A quadcopter needs a guard round each 50.8 mm propeller that also carries the motor and serves as the craft's arm, 8,000 a year, one shape for all four corners. Take the rotor axis and the lower frame plate's face as datum, with 0° where the motor's wires leave: a second plate lies at 20.5 mm, M2 screws enter from both plates at radius 29.2 mm, at ±22.5° and ±67.5°, and the motor hangs from four M2 screws on a 9 mm circle, reaching 16.9 mm down to the propeller's end plus 1.3 mm of screw heads, with its wires in a 3.4 x 1.4 mm sleeve; its 1.5 mm shaft stands 0.6 mm up out of its mounting face. Foam outside the wall passes on knocks of 84 N opposite the wires, and at the front corners a hex key must pass out through the wall 10 mm up, about 65° to either side of 0°.

This volume and shape suit injection moulding, and polycarbonate takes knocks. The bosses lie symmetrically about the wire direction, so one tool makes every corner.

The bore is 26.5 mm in radius and widens by 0.2 mm downward for draft, which leaves about 1.2 mm at the blade tips. The wall is 1.1 to 1.3 mm thick under a stiffer rim, 3 mm wide and 2 mm tall. Ten windows save mass. Their sides follow four slides, and the two at ±54° are 2 mm wider for the key.

The motor pad is 2.5 mm thick with its underside at 20 mm, so the propeller's screw heads stay 1.8 mm above the lower plate's face. Two forked spokes land on the wall at ±105° and ±150°, which supports the side that gets hit. The third spoke has a 4.2 mm slot for the sleeve and a cross bar over the wires.

Bosses are 4 mm across with tapered holes of about 1.7 mm for thread-forming screws.

The model, in CadQuery:

```python
"""Duct."""

from math import cos, hypot, radians, sin
import cadquery as cq

M2_CLEAR = 2.2
M2_PILOT = 1.7
DUCT_H = 20.5
BORE_R, WALL_R, RIM_R = 26.5, 27.8, 29.5
SKIRT_Z, RIM_Z, RIM_TOP = 1, 17.5, 19.5
BORE_DRAFT, LIP_R, RIM_EDGE = 0.2, 0.8, 0.5
POCKETS, POCKET_R, POCKET_W, POCKET_ARC, POCKET_DEPTH = 16, 28.15, 1.2, 15, 0.6
BOSS_ANGLES, BOSS_R, BOSS_D, BOSS_H = (-67.5, -22.5, 22.5, 67.5), 29.2, 4, 4.6
SLIDES = (0, 90, 180, 270)  # the windows' sides follow the draw of the mould's four side cores
WINDOWS, WINDOW_ARC, WINDOW_Z0, WINDOW_Z1, WINDOW_R = 10, 23.5, 5, 15.5, 1
KEY_WINDOW, KEY_ROOM = 54, 2  # the windows at 54 degrees to either side are wider, for a hex key to pass out at the front corners
NOTCH_Y0, NOTCH_Y1, NOTCH_TOP, NOTCH_WEB = -1, 8.2, 6.6, 4.4
PORT_W, PORT_H, PORT_Z = 4, 2, 16.3
SPOKE_T, SPOKE_TOP, PAD_TOP, PAD_FLAT_R, SPOKE_FLAT_R = 2.5, 18.8, 22.5, 6.5, 16
STEM_ANGLE, STEM_W, FORK_R, ARM_ANGLES, ARM_W = 126, 4.6, 13, (105, 150), 2.8
SPOKE_BLEND, SPOKE_EDGE = 1.2, 0.4
SLOT_SPOKE_W, SLOT_W, SLOT_START, BAR_R, BAR_W, BAR_T = 7.4, 4.2, 7.3, 21.3, 1.5, 1.3
MOTOR_PCD, PAD_LOBE_R, PAD_HOLE = 9, 2.3, 4  # the 11xx motor face: four M2 on a 9 mm circle


def polar(r, angle, centre=(0, 0)):
    return centre[0] + r * cos(radians(angle)), centre[1] + r * sin(radians(angle))


MOTOR_HOLES = [polar(MOTOR_PCD / 2, 45 + 90 * k) for k in range(4)]


def spoke_disc(reach):
    """The spokes' rise from the wall to the motor pad, turned about the axis."""
    high, low = PAD_TOP, SPOKE_TOP
    return (
        cq.Workplane("XZ")
        .moveTo(0, high)
        .lineTo(PAD_FLAT_R, high)
        .spline([(SPOKE_FLAT_R, low)], tangents=[(1, 0), (1, 0)], includeCurrent=True)
        .lineTo(reach, low)
        .lineTo(reach, low - SPOKE_T)
        .lineTo(SPOKE_FLAT_R, low - SPOKE_T)
        .spline([(PAD_FLAT_R, high - SPOKE_T)], tangents=[(-1, 0), (-1, 0)], includeCurrent=True)
        .lineTo(0, high - SPOKE_T)
        .close()
        .revolve(360, (0, 0, 0), (0, 1, 0))
    )


def spoke_plan():
    """Outline of the motor pad, two forked spokes and the slotted one."""
    fork = polar(FORK_R, STEM_ANGLE)
    plan = cq.Workplane("XY").pushPoints([fork]).circle(STEM_W / 2 - 0.1).extrude(-1)
    for start, end, width in [((0, 0), fork, STEM_W), *((fork, polar(RIM_R + 1, a), ARM_W) for a in ARM_ANGLES)]:
        way = cq.Vector(*end) - cq.Vector(*start)
        along = cq.Plane(origin=(*start, 0), xDir=way.toTuple(), normal=(0, 0, 1))
        plan = plan.union(cq.Workplane(along).center(way.Length / 2, 0).rect(way.Length, width).extrude(-1))
    plan = (
        plan.mirror("XZ", union=True)
        .union(cq.Workplane("XY").center(RIM_R / 2, 0).rect(RIM_R, SLOT_SPOKE_W).extrude(-1))
        .union(cq.Workplane("XY").circle(MOTOR_PCD / 2).extrude(-1))
        .union(cq.Workplane("XY").pushPoints(MOTOR_HOLES).circle(PAD_LOBE_R).extrude(-1))
    )
    outline = plan.faces(">Z").val().outerWire()
    for amount in (-0.9, 0.9 + SPOKE_BLEND, -SPOKE_BLEND):
        outline = outline.offset2D(amount)[0]
    return outline


def duct_bore():
    """The room inside the wall, widening downward."""
    return cq.Solid.makeCone(BORE_R + BORE_DRAFT, BORE_R, RIM_Z - SKIRT_Z + 2, cq.Vector(0, 0, SKIRT_Z - 2))


def pilot_holes(upper):
    """The bosses' holes for thread-forming screws, wider at the mouth."""
    way = cq.Vector(0, 0, -1 if upper else 1)
    return [
        cq.Solid.makeCone(M2_PILOT / 2 + 0.02, M2_PILOT / 2 - 0.03, BOSS_H, cq.Vector(*polar(BOSS_R, a), DUCT_H * upper), way)
        for a in BOSS_ANGLES
    ]


def slide_of(angle):
    return round(angle / 90) * 90 % 360


WINDOW_ANGLES = [(k + 0.5) * 360 / WINDOWS for k in range(WINDOWS)]


def window_cut(way):
    """What one slide cuts through the wall: its windows, and under the slotted spoke the wire port and the notch in the skirt."""
    plan = cq.Workplane("YZ")
    for angle in (a for a in WINDOW_ANGLES if slide_of(a) == way):
        near, far = ((BORE_R + WALL_R) / 2 * sin(radians(angle - way + s * WINDOW_ARC / 2)) for s in (-1, 1))
        near, far = near - KEY_ROOM * (angle == 360 - KEY_WINDOW), far + KEY_ROOM * (angle == KEY_WINDOW)
        sill, low = NOTCH_TOP + NOTCH_WEB, NOTCH_TOP + 1.5
        if angle == WINDOW_ANGLES[0]:
            plan = plan.polyline([(near + 1, sill), (NOTCH_Y1, sill), (far - 2, low), (far + 0.6, low), (far + 0.6, WINDOW_Z1), (near + 1, WINDOW_Z1)]).close()
            plan = plan.polyline([(NOTCH_Y0, -2), (NOTCH_Y1, -2), (NOTCH_Y1, NOTCH_TOP), (NOTCH_Y0, NOTCH_TOP)]).close()
        else:
            plan = plan.polyline([(near, WINDOW_Z0), (far, WINDOW_Z0), (far, WINDOW_Z1), (near, WINDOW_Z1)]).close()
    cut = plan.extrude(RIM_R).edges("|X").fillet(WINDOW_R)
    if way == 0:
        cut = cut.union(cq.Workplane("YZ").center(0, PORT_Z).rect(PORT_W, PORT_H).extrude(RIM_R).edges("|X").fillet(0.5))
    return cut.rotate((0, 0, 0), (0, 0, 1), way)


def duct_spokes():
    """Pad and spokes, blended into a ring that lies within the wall."""
    plan = (
        cq.Workplane("XY")
        .circle(RIM_R + 2)
        .circle(BORE_R + 0.15)
        .extrude(PAD_TOP + 1)
        .union(cq.Workplane("XY").add(spoke_plan()).toPending().extrude(PAD_TOP + 1))
        .edges("|Z")
        .filter(lambda e: BORE_R < hypot(e.Center().x, e.Center().y) < RIM_R)
        .fillet(SPOKE_BLEND)
    )
    spokes = spoke_disc(RIM_R + 3).intersect(plan)

    # the outline of the upper faces
    edges = [e for f in spokes.faces().vals() if f.normalAt().z > 0.3 for e in f.Edges()]
    outline = []
    for e in edges:
        middle = e.positionAt(0.5)
        if sum(e.isSame(other) for other in edges) == 1 and hypot(middle.x, middle.y) < RIM_R:
            outline.append(e)
    spokes = spokes.newObject(outline).fillet(SPOKE_EDGE)

    slot = (
        cq.Workplane("XY")
        .center(SLOT_START + RIM_R / 2, 0)
        .rect(RIM_R, SLOT_W)
        .extrude(PAD_TOP + 1)
        .edges("|Z")
        .fillet(0.8)
    )
    holes = (
        cq.Workplane("XY")
        .circle(PAD_HOLE / 2)
        .pushPoints(MOTOR_HOLES)
        .circle(M2_CLEAR / 2)
        .extrude(PAD_TOP + 1)
    )
    bar = cq.Workplane("XY").box(BAR_W, SLOT_W + 1, BAR_T).translate((BAR_R, 0, SPOKE_TOP - BAR_T / 2))
    return (
        spokes.intersect(cq.Workplane("XY").circle(BORE_R + 0.8).extrude(PAD_TOP + 1))
        .cut(slot)
        .cut(holes)
        .union(bar)
    )


def rim_pockets():
    pockets = cq.Workplane("XY", origin=(0, 0, RIM_TOP))
    inner, outer = POCKET_R - POCKET_W / 2, POCKET_R + POCKET_W / 2
    for k in range(POCKETS):
        middle = (k + 0.5) * 360 / POCKETS
        start, end = middle - POCKET_ARC / 2, middle + POCKET_ARC / 2
        pockets = (
            pockets.moveTo(*polar(outer, start))
            .threePointArc(polar(outer, middle), polar(outer, end))
            .threePointArc(polar(POCKET_W / 2, end + 90, polar(POCKET_R, end)), polar(inner, end))
            .threePointArc(polar(inner, middle), polar(inner, start))
            .threePointArc(polar(POCKET_W / 2, start - 90, polar(POCKET_R, start)), polar(outer, start))
            .close()
        )
    return pockets.extrude(-POCKET_DEPTH)


def make_duct():
    duct = (
        cq.Workplane("XZ")
        .moveTo(BORE_R, SKIRT_Z)
        .lineTo(WALL_R, SKIRT_Z)
        .lineTo(WALL_R, RIM_Z)
        .lineTo(RIM_R, RIM_Z)
        .lineTo(RIM_R, RIM_TOP - RIM_EDGE)
        .tangentArcPoint((RIM_R - RIM_EDGE, RIM_TOP), relative=False)
        .lineTo(BORE_R + LIP_R, RIM_TOP)
        .tangentArcPoint((BORE_R, RIM_TOP - LIP_R), relative=False)
        .close()
        .revolve(360, (0, 0, 0), (0, 1, 0))
        .cut(rim_pockets())
    )
    for z, height in ((0, BOSS_H), (DUCT_H - BOSS_H, RIM_Z - DUCT_H + BOSS_H)):  # each boss leans on the wall along its slide's way
        boss = (
            cq.Workplane("XY")
            .moveTo(0, -BOSS_D / 2)
            .threePointArc((BOSS_D / 2, 0), (0, BOSS_D / 2))
            .lineTo(-BOSS_D, BOSS_D / 2 + 0.1)
            .lineTo(-BOSS_D, -BOSS_D / 2 - 0.1)
            .close()
            .extrude(height)
        )
        for angle in BOSS_ANGLES:
            duct = duct.union(boss.rotate((0, 0, 0), (0, 0, 1), slide_of(angle)).translate((*polar(BOSS_R, angle), z)))
    for angle in BOSS_ANGLES:
        duct = duct.union(
            cq.Workplane(obj=cq.Solid.makeCone(BOSS_D / 2, BOSS_D / 2 - 0.05, DUCT_H - RIM_Z, cq.Vector(*polar(BOSS_R, angle), RIM_Z)))
        )
    duct = duct.cut(cq.Workplane(obj=duct_bore()))
    for way in SLIDES:
        duct = duct.cut(window_cut(way))
    duct = duct.union(duct_spokes())
    for upper in (False, True):
        for hole in pilot_holes(upper):
            duct = duct.cut(cq.Workplane(obj=hole))
    return duct


result = make_duct()
```
